Design the plate that holds a motor shaft's rear bearing and everything behind it. Datum is the housing bulkhead's rear face; angles count from horizontal on the right, seen from behind, with 90° up.

- Bulkhead: 68 mm bore; M3 threads on a 78 mm circle at 67.5° and every 90°; a 3 mm dowel at 135° on that circle, 3 mm proud. The wall around is 89 mm inside.
- Bearing: 42 mm outside, from 0 to 7 mm behind the datum, pushed forward or rearward by the shaft.
- Brake: 68 mm across, 38.6 mm bore, flat on the rear face, three M3 on a 62 mm circle from 30°; 1.3 N m.
- Four pillars with 6 mm M4 studs, 78 mm circle, from 22.5°. They bring in 4.5 W of heat.
- Windings end 3 mm in front of the datum. Their leads leave at 90°, from 29 mm radius outward and within 6 mm of the vertical.

1,200 pieces yearly.

The bearing must run true to the housing, so its seat and the spigot that enters the 68 mm bore are turned in one chucking. The material is 6061-T6, which also leads the pillars' heat into the bulkhead.

The flange is 7 mm thick, so the bearing ends flush with the rear face and the brake, with its smaller bore, closes it in. In front, a 2 mm lip with a 39 mm opening takes the shaft's pull. It is as long as the spigot and stays 1 mm clear of the windings. The same 7 mm holds the pillars' 6 mm studs.

The outside is 87 mm, 1 mm clear of the wall. A notch 14 mm wide starts 26.5 mm from the axis and lets the leads out, with 5.5 mm left to the bearing's seat. The four bulkhead screws would allow four positions; the single dowel hole allows only the one with the notch on top.

The model, in build123d:

```python
"""Rear carrier.

z = 0 is the front of the spigot, 2 mm in front of the bulkhead's rear face; z points rearward and y up.
"""

import math
from build123d import *

FIT = 0.02  # clearance of a spigot, off the shaft
LEAD_IN = 0.5
EDGE = 0.3
M3_CLEAR = 3.4
BULKHEAD_X = 2  # seat of the rear carrier
BULKHEAD_BORE = 68
BEARING = (30, 42, 7)  # thin section 6806-2RZ C3: bore, outside, width
REAR_BEARING_X = 2
REAR_CARRIER_X = 0
REAR_CARRIER_D = 87
REAR_LIP_D = 39
REAR_FACE_X = REAR_BEARING_X + BEARING[2]
CARRIER_PCD = 78
CARRIER_CLOCK = 67.5
PILLAR_CLOCK = 22.5
DOWEL = (3, 8)
DOWEL_ANGLE = 135
DOWEL_DEPTH = 5
DOWEL_SLIP = 3.1
LEAD_NOTCH = (14, 26.5, 4)  # width, distance from the axis, corner radius
BRAKE_PCD = 62
BRAKE_CLOCK = 30
PILLAR = (4, 7, 25, 6, 10)  # thread, across flats, length, stud, depth of the inner thread
UP = (Align.CENTER, Align.CENTER, Align.MIN)


def polar(radius, angle):
    return radius * math.cos(math.radians(angle)), radius * math.sin(math.radians(angle))


def broken(corners):
    """Corners (diameter, z) or (diameter, z, chamfer) as plain points (diameter, z)."""
    points = []
    for before, corner, after in zip(corners[-1:] + corners[:-1], corners, corners[1:] + corners[:1]):
        if len(corner) == 2:
            points.append(corner)
            continue
        for other in (before, after):
            share = corner[2] / math.hypot((other[0] - corner[0]) / 2, other[1] - corner[1])
            points.append((corner[0] + (other[0] - corner[0]) * share, corner[1] + (other[1] - corner[1]) * share))
    return points


def section(corners):
    """Half section of a turned piece, to revolve about z."""
    return Face(Wire.make_polygon([(d / 2, 0, z) for d, z in broken(corners)]))


DOWEL_AT = polar(CARRIER_PCD / 2, DOWEL_ANGLE)
REAR_CARRIER_L = REAR_FACE_X - REAR_CARRIER_X
REAR_SPIGOT_L = BULKHEAD_X - REAR_CARRIER_X
REAR_LIP_L = REAR_BEARING_X - REAR_CARRIER_X
CARRIER_DOWEL_DEPTH = DOWEL[1] - DOWEL_DEPTH + LEAD_IN
REAR_CARRIER_SECTION = [
    (REAR_LIP_D, 0), (BULKHEAD_BORE - FIT, 0, LEAD_IN), (BULKHEAD_BORE - FIT, REAR_SPIGOT_L),
    (REAR_CARRIER_D, REAR_SPIGOT_L, EDGE), (REAR_CARRIER_D, REAR_CARRIER_L, EDGE),
    (BEARING[1], REAR_CARRIER_L, LEAD_IN), (BEARING[1], REAR_LIP_L), (REAR_LIP_D, REAR_LIP_L),
]

with BuildPart() as carrier:
    revolve(section(REAR_CARRIER_SECTION), Axis.Z)
    with BuildSketch():  # way of the motor's leads
        with Locations((0, LEAD_NOTCH[1])):
            RectangleRounded(LEAD_NOTCH[0], REAR_CARRIER_D, LEAD_NOTCH[2], align=(Align.CENTER, Align.MIN))
    extrude(amount=REAR_CARRIER_L, mode=Mode.SUBTRACT)
    with PolarLocations(CARRIER_PCD / 2, 4, CARRIER_CLOCK):
        Hole(M3_CLEAR / 2)
    with PolarLocations(CARRIER_PCD / 2, 4, PILLAR_CLOCK):
        Hole(PILLAR[0] / 2)  # M4
    with PolarLocations(BRAKE_PCD / 2, 3, BRAKE_CLOCK):
        Hole(3 / 2)  # M3
    with Locations((*DOWEL_AT, REAR_SPIGOT_L)):
        Cylinder(DOWEL_SLIP / 2, CARRIER_DOWEL_DEPTH, align=UP, mode=Mode.SUBTRACT)

result = carrier.part
```
